An upright frame on a beach robot carries the actuator that lifts its digging head. The actuator pulls the frame forward, and one brace on each side has to hold it back.

Measure from the point where the post's rear face meets the level of the hull plate's top edge:

- The post is a 40 mm square steel tube. A cross beam's underside lies 272 mm up, from 0 to 40 mm forward.
- The hull plate is 5 mm thick steel. Its top edge starts 170 mm behind the post and runs on rearward. Its outer face is in line with the post's inner face.
- Load along the brace: 4.4 kN pull with the actuator at its limit, and up to 2 kN push when the head bears on hard ground.
- Outdoors, in salt air. 60 a year.

Pull is the easy case, and push sets the thickness. The brace is a plain slanted strip of S355, laser cut. It is 5 mm thick like the hull plate, so it stands on that plate's edge in one plane and lies flat against the post's inner face. The foot is then butt welded, and the joint to the post is a simple fillet weld.

The foot sits 230 to 260 mm behind the post, which puts the strip at about 46°. Cut 30 mm wide along the horizontal, it is 21.7 mm across. 4.4 kN then gives 41 MPa. In push, over 376 mm and taken as pinned at both ends, it would buckle at 3.3 kN, against the 2 kN asked for. A 3 mm strip would go at about 0.7 kN.

Top and bottom are cut level, to meet the beam's underside and the hull's edge without fitting. There are no holes or bends.

The model, in CadQuery:

```python
"""Portal brace. X points forward and Z up. The post's rear face is at X = 130, the hull plate's top edge at Z = 373, and Y = 0 is the middle of the brace's thickness."""

import cadquery as cq

PLATE_T = 5
TUBE = 40
FLOOR_Z = 373
PORTAL_X, PORTAL_Z, PORTAL_H = 150, 705, 60
BRACE_X = -130
BRACE_W = 30


def side_plate(points):
    return cq.Workplane("XZ").polyline(points).close().extrude(PLATE_T / 2, both=True)


def make_portal_brace():  # holds the portal back against the actuator's pull
    x, z = PORTAL_X - TUBE / 2, PORTAL_Z - PORTAL_H
    return side_plate([(BRACE_X, FLOOR_Z), (BRACE_X + BRACE_W, FLOOR_Z), (x + BRACE_W, z), (x, z)])


result = make_portal_brace()
```
